- Holds a narrow lamp board behind the shoulder of a cut-out figure, so that three LEDs look over the edge.
- Datum: centre of a level groove in the back of the figure's 4 mm acrylic sheet. The groove is 2 deep, 5.3 wide and 25.3 long with round ends.
- Lamp board: 2 mm thick, two 3.2 mm holes 20 mm apart, level with the groove. It comes off for repair.
- LEDs stand 13.5 mm forward of the board; their tips should end 1 to 2 mm in front of the printed face.
- The sheet's upper edge is 20 mm above the datum and slopes down by 3 in 10 toward the arm; the block must stay hidden.
- Load: about 12 g of lamp, and knocks. Full sun.
- 20 a year.

The LEDs set the depth: 13.5 mm less 4 mm of sheet and 1.5 mm of tip leaves 8 mm between board and sheet. So the block is 30 × 12 × 8 mm, low enough to hide below the shoulder's edge.

For twenty small blocks a year I print them, in ASA because of the sun. The block lies on the face that carries the board, so that face comes out flat and no support is needed.

A tongue 20 × 4.7 × 1.7 mm drops into the groove and places the lamp without a jig, to about 1 mm sideways; its top edges are chamfered. It stops short of the groove's floor, so the broad face around it seats and takes the cement.

Two blind 4 mm holes, 20 mm apart and 6.2 mm deep, take M3 heat-set inserts, as screws cut straight into the plastic would wear out after a few repairs. Behind each hole 1.8 mm stays closed.

CAD program (CadQuery, mm):

```python
"""Lamp block. z = 0 is the face that carries the board, 8 mm behind the back of the sheet; z points forward, into the groove."""

import cadquery as cq

THICK = 5
PLAY = 0.3  # of a tab in its slot
MORTISE_DEPTH = 2  # blind, in the back of the front sheet
LAMP_SCREW_X = 10
LAMP_BLOCK, TONGUE = (30, 12, 8), 20
INSERT_D, INSERT_LONG = 4, 5  # M3 heat-set insert
ON = (True, True, False)


def tongue(long, high):
    """What locates a printed piece in a mortise."""
    return (
        cq.Workplane("XY")
        .box(long, THICK - PLAY, high, centered=ON)
        .faces(">Z")
        .edges()
        .chamfer(0.5)
    )


inserts = (
    cq.Workplane("XY")
    .pushPoints([(-LAMP_SCREW_X, 0), (LAMP_SCREW_X, 0)])
    .circle(INSERT_D / 2)
    .extrude(INSERT_LONG + 1.2)
)

block = (
    cq.Workplane("XY")
    .box(*LAMP_BLOCK, centered=ON)
    .edges("|Z")
    .fillet(2)
    .union(tongue(TONGUE, MORTISE_DEPTH - PLAY).translate((0, 0, LAMP_BLOCK[2])))
    .cut(inserts)
)

result = block
```
